This part couples a robot's forearm tube to a port so that the tube comes off with the screws only loosened. The port's rim is z = 0. Its recess is 71 mm across and 5 mm deep. Ten M3 hexagon screws with 6 mm washers stand in it on a 62 mm circle, in 30° steps without 0° and 180°. They are tightened to about 2 kN with a spanner 4 mm thick that needs 8.1 mm of room inward of each screw. A radial M3 screw enters at 0°, 3.4 mm below the rim. The tube ends at z = 5.4 and has a 69 mm seat, 21 mm deep, with a 3.04 mm groove at 0° whose floor is 36.2 mm from the axis. Once the screws are tight, two plastic half rings, 73 mm across, close the gap between port and tube, and a rubber band is stretched over them. Wires pass inside. Bending peaks at 207 N·m. Make 4,000 a year.

The screws stay in the port, so their heads must pass through the flange. They measure 6.35 mm across corners. A 5 mm plate has 7 mm keyholes, from which a 10° twist leads the shanks into 3.2 mm slots.

Behind the plate a groove 5 mm wide lets the spanner in. It goes down to 62 − 2 × 8.1 = 45.8 mm. With a 32 mm bore the remaining neck sees 207,000 / 7,180 = 29 MPa.

Beside its slot each washer bears on only about 15 mm², so 2 kN presses with some 130 MPa. The plate is therefore 7075-T6.

A plug of 68.9 mm, 20 mm long, is bonded into the tube; 207 N·m shears the adhesive at about 2.8 MPa. A radial 3 mm dowel hole in the plug sets the angle by the tube's groove, and a slot in the plate takes the M3 screw. The piece is turned, then milled and reamed.

The part in build123d (millimetres):

```python
"""End flange."""

from dataclasses import dataclass
from math import cos, dist, radians, sin
from types import SimpleNamespace
from build123d import *

EDGE = 0.4  # lead-in chamfer on turned edges
PORT_PLAY = 0.1  # of a flange in its port
REAM_RUN_OUT = 0.6
BOND = 0.1  # play of a bonded seat
PITCH = {2: 0.4, 2.5: 0.45, 3: 0.5, 4: 0.7, 6: 1, 8: 1.25}
DOWEL = 3  # clocks each bonded tube end
COUPLING = 11  # from a housing's shoulder to the rim of the next port
RECESS = 5  # depth of a port's centring recess, and thickness of the keyhole plate in it
KEY_SLOT_PLAY = 0.2  # of a coupling screw in its slot
SPANNER_GAP = 5  # the lane for an open-ended spanner 4 thick
RING_THICK = 1.5
FLANGE_LIP = 1.3
PORT_RIM = 2.5
LOCATOR = 3.4  # from a port's rim to its radial M3 locating screw
WALL = 3
PLATE_LIP = 1.5
TRACK_RELIEF = 0.06  # the front bearing slips over the seal's track
PRELOAD_GAP = 0.8  # room of the wave washer
LINING = 0.8
HUB_FLANGE = 1.5
KEY_LENGTH = 8
PIN_CLEAR = 0.5
PIN_CROWN = 2
BOARD_THICK = 1.6
OUTPUT_RING, OUTPUT_RING_GAP = 2.5, 1.3  # the output encoder ring, and its distance under the board


def polar(radius, angle):
    return (radius * cos(radians(angle)), radius * sin(radians(angle)))


def evenly(count, first=0):
    return [first + 360 * k / count for k in range(count)]


def pairs(count, apart):
    return [angle + side * apart / 2 for angle in evenly(count) for side in (-1, 1)]


def circle(diameter, angles):
    return [polar(diameter / 2, angle) for angle in angles]


class Module(SimpleNamespace):
    """One size of joint. Z is its axis and points to the cap; the side port points along X from the origin."""

    __hash__ = object.__hash__

    def __init__(m, **sizes):
        super().__init__(**sizes)
        m.spigot_d = m.port_d - 2 * PORT_RIM
        m.lip_d = m.port_d - 2 * RING_THICK
        m.room_d = m.barrel_d - 2 * WALL
        m.sleeve_bore = m.stator_d - 2
        m.shaft_bore = m.tube_d + 1
        m.track_d = m.journal - TRACK_RELIEF
        m.guide_d = m.pin_d + 2
        m.pin_length = m.guide + 0.5
        m.motor_ring = m.neck_d  # the brake cover lifts off over it
        m.rib_angles = evenly(m.gear_screws, 180 / m.gear_screws)
        m.step = m.nose + COUPLING + m.port  # to the axis of the next module
        # Levels along the axis, from the output to the cap.
        m.z_mate = -m.nose - COUPLING
        m.z_face = m.z_mate - RECESS
        m.z_spline = m.z_mate + SPANNER_GAP
        m.z_flange_back = m.z_spline + 1.5  # its collar centres on the circular spline
        m.z_inner_ring = m.z_spline + m.spline_w
        m.z_outer_ring = m.z_inner_ring + 1
        m.z_hat = m.z_outer_ring + m.gear_w
        m.z_rollers = m.z_hat - m.gear_w / 2 + 1
        m.z_plate = m.z_hat + m.hat_w
        m.z_seat = m.z_plate + m.plate
        m.z_wave = m.z_spline + 0.5
        m.z_wave_back = m.z_wave + m.spline_w + 4
        m.z_nose_seal = m.z_face + 3
        m.z_shaft_front = m.z_nose_seal + 0.3
        m.z_shaft_nose = m.z_nose_seal + m.seal_w + 0.4
        m.z_clip_room = m.z_wave - m.clip_t - 0.4
        m.z_seal = m.z_plate + PLATE_LIP
        m.z_washer_seat = m.z_seal + m.seal_w + 0.5
        m.z_front_bearing = m.z_washer_seat + PRELOAD_GAP
        m.z_stack_back = m.z_stack + m.stack
        m.z_deck = m.z_stack_back + m.winding + 3
        m.z_cover = m.z_deck + m.plate
        m.z_hub = m.z_cover + 1 - PLATE_LIP
        m.z_rear_bearing = m.z_hub - m.bearing_w
        m.z_bearing_boss = m.z_rear_bearing - m.snap_t - 1.5
        m.z_sleeve = m.z_hub + 0.4
        m.z_star_top = m.z_cover_top - m.cover_plate - 1.5
        m.z_star = m.z_star_top - m.star_t
        m.z_preload_ring = m.z_star - LINING - m.star_t
        m.z_slip_spring = m.z_preload_ring - m.spring_fitted
        m.z_pin_top = m.z_star - PIN_CLEAR
        m.z_guide_top = m.z_star - LINING
        m.z_pin_floor = m.z_guide_top - m.guide - REAM_RUN_OUT
        m.pin_spring_fitted = m.z_pin_top - PIN_CROWN - m.z_pin_floor
        m.z_neck = m.z_star_top + LINING + HUB_FLANGE
        m.z_motor_ring = m.z_cover_top + 1
        m.z_hub_end = m.z_motor_ring + 4
        m.z_tube_bearing = m.z_hub_end - m.tube_bearing_w
        m.z_shaft_end = m.z_tube_bearing - 1
        m.z_key = m.z_shaft_end - 1.5 - KEY_LENGTH / 2
        m.z_board = m.z_cover_top + m.spacer
        m.z_board_top = m.z_board + BOARD_THICK
        m.z_output_ring = m.z_board - OUTPUT_RING_GAP - OUTPUT_RING
        m.z_tube_end = m.z_output_ring + OUTPUT_RING - 0.3
        m.z_pillar_top = m.z_cover_top + m.pillar
        m.inner_spots = [(-5, -m.inner_spacers), (5, -m.inner_spacers)]


SMALL = Module(
    name="Small", barrel_d=78, port_d=76, nose=43, port=48.5, rim=31, top=60, blend=4, arch=20,
    screw=3, coupling_circle=62, coupling_angles=[a for a in evenly(12) if a % 180], keyhole=7, twist=10, spanner_room=16.2, tightened=1.2,
    spoke=6, spoke_angles=evenly(12), rib_rings=(12.5, 26), window=12, window_to=21,
    pillar=28, pillar_spots=circle(62, evenly(3, 60)), cap_wall=2.2, cap_flare=7, cap_flat=23, cap_slope=22,
    groove_circle=52.8, spline_circle=44, spline_angles=pairs(3, 36), tube_flange=28, tube_circle=22.5,
    # Strain wave gear, size 14
    gear_size=14, ratio=101, gear_d=70, gear_w=14, gear_circle=64, gear_screws=8, gear_screw=25, hat_w=2.5,
    spline_d=50, spline_w=6, cup_d=36, roller_circle=54, roller=4, rollers=30,
    # Motor and its shaft
    stator_d=52, stator_bore=30, slots=12, poles=14, z_stack=-12, stack=14, winding=4, rotor_bore=20,
    bearing="6803", journal=17, bearing_d=26, bearing_w=5, bearing_preload=40, snap_groove=26.8, snap_t=1.2, plate=3,
    seal_d=23, nose_d=13, nose_seal_d=19, seal_w=3,
    seat_d=15, wave_press=0.02, flats=14, clip_groove=14.3, clip_t=1, hub_bore=16, key=2, key_sunk=1.2,
    tube_d=10, tube_bore=8, tube_bearing="6800", tube_bearing_d=19, tube_bearing_w=5, bush_bore=2.1,
    # Brake and encoders
    sleeve_d=22, sleeve_flats=20, sleeve_groove=21, lining_d=30, neck_d=26, ring_seat=22, star_t=1.21, star_ring=33, star_tip=41, tooth=2.5, tooth_flank=5,
    spring_d=27, spring_free=6.5, spring_fitted=2.5, spring_rate=7.5,
    z_cover_top=26, cover_room=52, cover_plate=3, cover_screw=25, cover_angles=(22.5, 112.5, 247.5, 337.5), notch_r=27.5,
    pin_r=20.5, pin_d=6, pin_bore=3.3, guide=10, pin_spring_d=3, pin_spring_wire=0.2, pin_spring_coils=20, pin_spring_free=16,
    solenoid_r=22, solenoid_d=11, solenoid_h=12, solenoid_thread=6, solenoid_force=0.4, plunger_d=5, rod_d=1.5,
    output_ring=30, reader_chip="iC-MU", pole_width=1.28, chip_r=11.2,
    board_d=68, board_hole=6, spacer=15, spacer_spots=circle(58, (40, 140)), inner_spacers=20, plug_room=(7, 1.5),
    plugs={"J1": (17, 0, 0), "J2": (-21, 0, 90), "J3": (22, -11, 90), "J4": (-15, -12, 45), "J5": (0, 28.5, 270), "J6": (-19, 11, 270), "J7": (20.5, 11, 270)},
    rated=13.5, peak=34, speed=180, motor="0.25 Nm, 0.6 Nm peak, 3050 rpm, 80 W", motor_amps=2.5,
)
FOREARM_TUBE_SEAT = 69
FOREARM_PLUG = 20
FOREARM_GAP = 5.4  # under the band at each end of the tube
END_NECK, END_BORE = SMALL.coupling_circle - SMALL.spanner_room, 32


def level(z, up=1):
    """The plane at height z, looking up or down."""
    return Plane((0, 0, z), x_dir=(1, 0, 0), z_dir=(0, 0, up))


def flank(radius, angle, z):
    """The plane that looks outward from a round wall; its X runs along the axis."""
    return Plane((*polar(radius, angle), z), x_dir=(0, 0, 1), z_dir=(*polar(1, angle), 0))


def steps(start, *lands):
    """(radius, z) corners of a stepped surface from start; each land is (diameter, the z where it ends)."""
    corners = []
    for diameter, end in lands:
        corners += [(diameter / 2, start), (diameter / 2, end)]
        start = end
    return corners


def profile(outside, inside, edge=EDGE):
    """Half section of a turned piece, with its square outer corners chamfered."""
    loop, corners = outside + inside[::-1], []
    for a, b, c in zip(loop[-1:] + loop, loop, loop[1:] + loop[:1]):
        turn = ((b[0] - a[0]) * (c[1] - b[1]) - (b[1] - a[1]) * (c[0] - b[0])) / dist(a, b) / dist(b, c)
        if edge and turn > 0.99 and b[0] > 0 and min(dist(a, b), dist(b, c)) > 2.3 * edge:
            corners += [tuple(q + (p - q) * edge / dist(end, b) for p, q in zip(end, b)) for end in (a, c)]
        else:
            corners.append(b)
    return corners


def half_section(corners):
    with BuildSketch(Plane.XZ) as half:
        Polygon(*corners, align=None)
    return half.sketch


def turned(corners):
    with BuildPart() as piece:
        revolve(half_section(corners), Axis.Z)
    return piece.part


def ring(outer, bore, start, end, edge=0):
    return turned(profile(steps(start, (outer, end)), steps(start, (bore, end)), edge))


@dataclass
class Holes:
    """Like holes in one face. kind: drilled, tapped (d is the thread) or reamed; head: a counterbore (diameter, depth); fine: the pitch, if not coarse."""

    name: str
    face: Plane
    spots: list
    d: float
    depth: float
    kind: str = "drilled"
    through: bool = False
    head: tuple = (0, 0)
    sink: float = 0
    fine: float = 0

    @property
    def pitch(self):
        return self.fine or PITCH[self.d]

    @property
    def tap_drill(self):
        return round(self.d - self.pitch, 2)

    def seats(self, lift=0):
        """Where the heads of their screws bear."""
        return [Location(self.face) * Pos(x, y, lift - self.head[1]) for x, y in self.spots]

    def shape(self):
        wall = steps(-self.depth, (self.d, -self.head[1]))
        if self.kind == "tapped" and not self.through:
            wall = steps(-self.depth - 1.6 * self.pitch, (self.tap_drill, -self.depth)) + wall
        if self.head[1]:
            wall += steps(-self.head[1], (self.head[0], 0))
        if self.sink:
            wall[-1:] = [(self.d / 2, (self.d - self.sink) / 2), (self.sink / 2, 0)]
        hole = turned([(0, wall[0][1]), *wall, (0, 0)])
        return [Location(self.face) * Pos(x, y) * hole for x, y in self.spots]


@dataclass
class Slots:
    """Like round-ended slots in one face, each from centre to centre."""

    name: str
    face: Plane
    ends: list
    width: float
    depth: float
    through: bool = False

    def shape(self):
        with BuildPart() as slots:
            with BuildSketch(self.face):
                for a, b in self.ends:
                    SlotCenterPoint((Vector(a) + Vector(b)) / 2, b, self.width)
            extrude(amount=-self.depth)
        return slots.solids()


def cut(features):
    """Takes holes and slots out of the piece that is being built."""
    for feature in features:
        add(feature.shape(), mode=Mode.SUBTRACT)


def locator_slot(m, face):
    return Slots("locating slot", face, [((m.port_d / 2 - 6, 0), (m.spigot_d / 2 + 0.5, 0))], 3.1, RECESS - LOCATOR + 1.7)


def keyholes(m, face):
    """Round holes that pass the hexagon heads, the slots that they twist into, and the locating slot."""
    locked = circle(m.coupling_circle, m.coupling_angles)
    free = circle(m.coupling_circle, [a + m.twist for a in m.coupling_angles])
    return [
        Holes("keyholes", face, free, m.keyhole, RECESS + FLANGE_LIP, through=True),
        Slots("keyhole slots", face, list(zip(free, locked)), m.screw + KEY_SLOT_PLAY, RECESS + FLANGE_LIP, True),
        locator_slot(m, face),
    ]


def end_flange_profile():
    """A keyhole plate, a spanner gap under the band, and a plug that is bonded into the tube; z = 0 is the port's rim"""
    end = FOREARM_GAP + FOREARM_PLUG
    return profile(steps(-RECESS, (SMALL.spigot_d - PORT_PLAY, SPANNER_GAP / 2), (SMALL.lip_d, FOREARM_GAP), (FOREARM_TUBE_SEAT - BOND, end)),
                   steps(-RECESS, (END_BORE, FOREARM_GAP + 4), (FOREARM_TUBE_SEAT - 7, end)), 0.2)


def spanner_groove():
    return (END_NECK, 0, SPANNER_GAP)


def end_flange_features():
    plug = flank(FOREARM_TUBE_SEAT / 2, 0, FOREARM_GAP + FOREARM_PLUG - 5)
    return [*keyholes(SMALL, level(-RECESS, -1)), Holes("dowel hole", plug, [(0, 0)], DOWEL - 0.02, 3.6, "reamed", True)]


with BuildPart() as flange:
    revolve(half_section(end_flange_profile()), Axis.Z)
    add(ring(SMALL.port_d, *spanner_groove()), mode=Mode.SUBTRACT)
    cut(end_flange_features())

result = flange.part
```
